The lander's top deck is a bonded sandwich, and this part is its lower face. Two are needed a year. The deck is a regular decagon, 1,860 mm across corners. Above this part lie a 25 mm honeycomb core and a solid edge frame 40 mm wide; a 4 mm sheet closes the top.

Ten ribs carry the deck at its corners, each with two M4 screws at radius 906 mm, 7.5 mm either side of the corner line. Under every second face hangs a block that holds a folded solar wing. Its two M8 screws go up into the edge frame, 864.5 mm from the axis and 14 mm either side of the face's middle.

At 15 g the deck bends with about 500 N m per metre of width. It sees the vacuum of space, Martian dust and −105 °C.

In a sandwich the faces carry the bending as push and pull. The two skins' middles are 27.5 mm apart, so 500 N m per metre puts 500 / 0.0275 = 18 kN per metre into this one. In 1 mm of sheet that is 18 MPa, far below what 6061-T6 bears, so I stop at 1 mm.

The skin covers the full decagon, so the edge frame is bonded over its whole 40 mm width. In one piece it would take a sheet at least 1,770 mm wide, and 1 mm stock of 6061-T6 ends near 1,500 mm. So it is laser-cut in two, along a line 200 mm beside the one that joins the middles of two opposite faces; the parts are 1,130 and 730 mm wide, and both fit a sheet 1,250 mm wide. They meet with a gap of 0.5 mm. A strap of the same sheet, 40 mm wide, is glued under the seam from frame to frame. Its 20 mm on each side carry the 18 kN per metre at 0.9 MPa, which a structural epoxy bears easily. There it also clears the tank's cap, which ends 2 mm under the middle of the deck. The twenty M4 and ten M8 screws pass through plain clearance holes of 4.5 and 9 mm; their threads are in the ribs and the edge frame. Paint protects it.

Without vents the honeycomb's air cannot get out. In vacuum its 1 bar then pushes each skin outward with about 230 kN, and can peel it off from any flaw in the bond. So the skin has twenty holes of 3 mm, on each face's middle line at 400 and 700 mm from the axis; the nearest are 13 mm clear of the strap. After bonding, each is checked to be free of glue. By themselves they empty only the cells over them, so I ask the core's designer for honeycomb with perforated cell walls, which lets every cell empty through them.

CAD program (build123d, mm):

```python
"""Deck underskin."""

import math
from build123d import *

def sin(angle): return math.sin(math.radians(angle))


def cos(angle): return math.cos(math.radians(angle))


def spun(angle, x, y=0.0, *z):
    """A point turned about Z."""
    return (x * cos(angle) - y * sin(angle), x * sin(angle) + y * cos(angle), *z)


BOTH = (1, -1)
CLEAR = {3: 3.4, 4: 4.5, 5: 5.5, 6: 6.6, 8: 9, 10: 11, 12: 13.5}
SIDES, HALF = 10, 18  # HALF: from the middle of a face to its corner
WING_ANGLES = [-90 + 72 * k for k in range(5)]
LEG_ANGLES = [a + 2 * HALF for a in WING_ANGLES]
FACE_ANGLES = sorted(WING_ANGLES + LEG_ANGLES)
CORNER_ANGLES = [a + HALF for a in FACE_ANGLES]
DECK_R = 930
DECK_LOW_T = 1
DECK_RIM_W = 40
DECK_A, DECK_SCREW = DECK_R * cos(HALF), (906, 7.5)
ANCHOR_SCREW = 14
VENT_D, VENT_R = 3, (400, 700)  # they let the honeycomb's air out during launch, which takes perforated cell walls
SEAM_X, SEAM_GAP, STRAP_W = 200, 0.5, 40  # stock sheet is too narrow for one piece, so a strap glued under the seam joins two
DECK_SCREWS = [spun(a, DECK_SCREW[0], s * DECK_SCREW[1]) for a in CORNER_ANGLES for s in BOTH]

with BuildPart() as skin:
    with BuildSketch():
        RegularPolygon(DECK_R, SIDES)
        with Locations(DECK_SCREWS):
            Circle(CLEAR[4] / 2, mode=Mode.SUBTRACT)
        with Locations([spun(a, DECK_A - DECK_RIM_W / 2, s * ANCHOR_SCREW) for a in WING_ANGLES for s in BOTH]):
            Circle(CLEAR[8] / 2, mode=Mode.SUBTRACT)
        with Locations([spun(a, r) for a in FACE_ANGLES for r in VENT_R]):
            Circle(VENT_D / 2, mode=Mode.SUBTRACT)
        with Locations((SEAM_X, 0)):
            Rectangle(SEAM_GAP, 2 * DECK_R, mode=Mode.SUBTRACT)
    extrude(amount=DECK_LOW_T)
    with BuildSketch():
        with Locations((SEAM_X, 0)):
            Rectangle(STRAP_W, 2 * (DECK_A - DECK_RIM_W))  # the strap, from frame to frame
    extrude(amount=-DECK_LOW_T)

result = skin.part
```
